Meltwater and spills on the floor of a centrifuge's cold chamber must run down into a pull-out tray, through a passage that stands water and 70% ethanol. Measured up from the desk, the floor's wetted face lies at 150 mm, in 0.8 mm stainless sheet with an 8.1 mm hole; straight below this hole come a foam layer from 149 to 134 mm, which closes round the passage, 12 mm holes in two steel sheets at 134 to 132 mm and 40 to 38 mm, and the tray, whose rim at 29 mm has to slide out sideways. The joint with the floor must be watertight and must not dam any water; each machine has one passage, and 3,000 machines are built a year.

Water must leave the floor without meeting a lip, and must drop clear of the steel into a tray that slides away underneath. A straight length of 304 tube, sawn square, does this and can be welded to the stainless floor. It measures 8 mm outside with a 1 mm wall, close to the floor's 0.8 mm, so both edges melt together in the weld.

The upper end is flush with the wetted face at 150 mm. The lower end stops at 32 mm. That is 3 mm above the tray's rim, so the tray passes, and 6 mm below the lower sheet, so drops fall from the tube and don't creep along the steel. This gives a length of 118 mm.

In the 12 mm holes, 2 mm stays free all round, which keeps the cold tube off the frame. The 6 mm bore has no bend, so a thin brush can be pushed right through it.

CAD program (CadQuery, mm):

```python
"""Drain."""

import cadquery as cq

BOWL_FLOOR = 150
DRAIN_D = 8
DRAIN_WALL = 1
DRAIN_END = 32

outer = DRAIN_D
inner = DRAIN_D - 2 * DRAIN_WALL
z0 = DRAIN_END
z1 = BOWL_FLOOR

result = (
    cq.Workplane("XY", origin=(0, 0, z0))
    .circle(outer / 2)
    .circle(inner / 2)
    .extrude(z1 - z0)
)
```
